This is the phase contact of a 400 V, 16 A socket. It receives a 5 mm round pin and clamps the supply wires; 180,000 a year.

Datum: front face of the terminal carrier, on the contact's axis.

- Behind it, the carrier's bore narrows from 9.5 to 9.1 mm over 17.2 mm and ends in a wall with a 6 mm wire hole. A 6.2 mm side slot, open from 8.8 mm rearward, gives access to an M3 clamping screw.
- The wires come in a twin ferrule that needs a 4 mm entry.
- In front, a housing wall stands 20.3 mm away.
- The neutral contact starts 22.5 mm ahead. This one must meet its pin at least 2 mm later.
- The inserted pin's tip stops 3 mm ahead of the datum.
- A stainless ring spring, 7.1 mm inside and 2.1 mm wide, helps close the contact near its mouth.

The grip must also hold a worn pin of 4.8 mm.

Current, a tapped terminal and a close bore point to free-cutting brass, turned from bar, then cross-drilled, reamed and slit.

The front is 20 mm long, so it meets its pin 2.5 mm after neutral. Two crossed slits, 0.6 mm wide, make four fingers. A reamed land of 4.8 mm grips the 5 mm pin behind a mouth that opens to 5.6 mm at 20°. Behind the land the bore is relieved to 5.6 mm, which leaves springy fingers 0.9 mm thick with about 16 mm² in all: 1 A/mm². The bore is 18 mm deep and ends 1 mm beyond the pin's tip.

A shallow groove, 7.2 mm across and 2.4 wide, keeps the ring spring over the land.

The tail is 9 mm across and 17 long. The sleeve is trapped between the housing wall at its mouth and the carrier's wall at its tail. The wire hole is 4 x 11.5 mm, and the M3 hole crosses it 12 mm behind the datum.

CAD program (build123d, mm):

```python
"""Contact sleeve. Four fingers grip the pin on a land 0.2 under its size, behind a mouth of 20 degrees."""

from build123d import *

pin_d = 5
earth_d = 7
poles = {net: -90 - 72 * k for k, net in enumerate(["PE", "L1", "L2", "L3", "N"])}
tail_d = 9
tail_len = 17
entry_d = 4
entry_deep = 11.5
terminal_z = 12
terminal_screw = 3
sleeve_d, phase_l, neutral_lead, earth_lead, slit_w, slit_l = 7.4, 20, 2.5, 7.5, 0.6, 20
sleeve_l = {net: phase_l + {"PE": earth_lead, "N": neutral_lead}.get(net, 0) for net in poles}
flare, flare_l, land_l, relief_l = 0.4, 1.1, 3.6, 1.5
ring_at = 2.6
ring_sunk = 0.1
ring_w = 2.4
edge_break = 0.3


def revolved(*profile):
    """A solid of revolution about z, from (radius, z) corners."""
    with BuildPart() as body:
        with BuildSketch(Plane.XZ):
            Polygon(*profile, align=None)
        revolve(axis=Axis.Z)
    return body.part


def contact(nose):
    """A pin or sleeve: the given front outline, and a pillar terminal as its tail."""
    r, entry = tail_d / 2, entry_d / 2
    with BuildPart() as part:
        add(revolved(*nose, (r, edge_break), (r, tail_len - edge_break), (r - edge_break, tail_len), (entry + edge_break, tail_len),
                     (entry, tail_len - edge_break), (entry, tail_len - entry_deep), (0, tail_len - entry_deep - 0.6 * entry)))
        with Locations(Location((0, 0, terminal_z), (0, 90, 0))):
            Cylinder(terminal_screw / 2, r, align=(Align.CENTER, Align.CENTER, Align.MIN), mode=Mode.SUBTRACT)
    return part.part


def sleeve_sizes(net):
    """Outside, drilled bore, reamed land, relieved bore, length, and depths of the bore and the slits."""
    d, outside, relief = (earth_d, tail_d, 0.4) if net == "PE" else (pin_d, sleeve_d, 0.6)
    deep = sleeve_l[net] - 2
    return outside, d - 0.4, d - 0.2, d + relief, sleeve_l[net], deep, min(slit_l, deep - 0.5)


net = "L1"

outside, drilled, land, relief, length, deep, slit = sleeve_sizes(net)
r, z = outside / 2, -length
nose = [(0, z + deep + 0.3 * drilled), (drilled / 2, z + deep), (relief / 2, z + deep), (relief / 2, z + land_l + relief_l), (land / 2, z + land_l),
        (land / 2, z + flare_l), (land / 2 + flare, z), (r - edge_break, z), (r, z + 0.5),
        (r, z + ring_at - ring_w / 2), (r - ring_sunk, z + ring_at - ring_w / 2), (r - ring_sunk, z + ring_at + ring_w / 2), (r, z + ring_at + ring_w / 2), (r, 0)]
with BuildPart() as sleeve:
    add(contact(nose + [(tail_d / 2 - edge_break, 0)] * (net != "PE")))
    with BuildSketch(Plane.XY.offset(z)):
        Rectangle(2 * outside, slit_w)
        Rectangle(slit_w, 2 * outside)
    extrude(amount=slit, mode=Mode.SUBTRACT)

result = sleeve.part
```
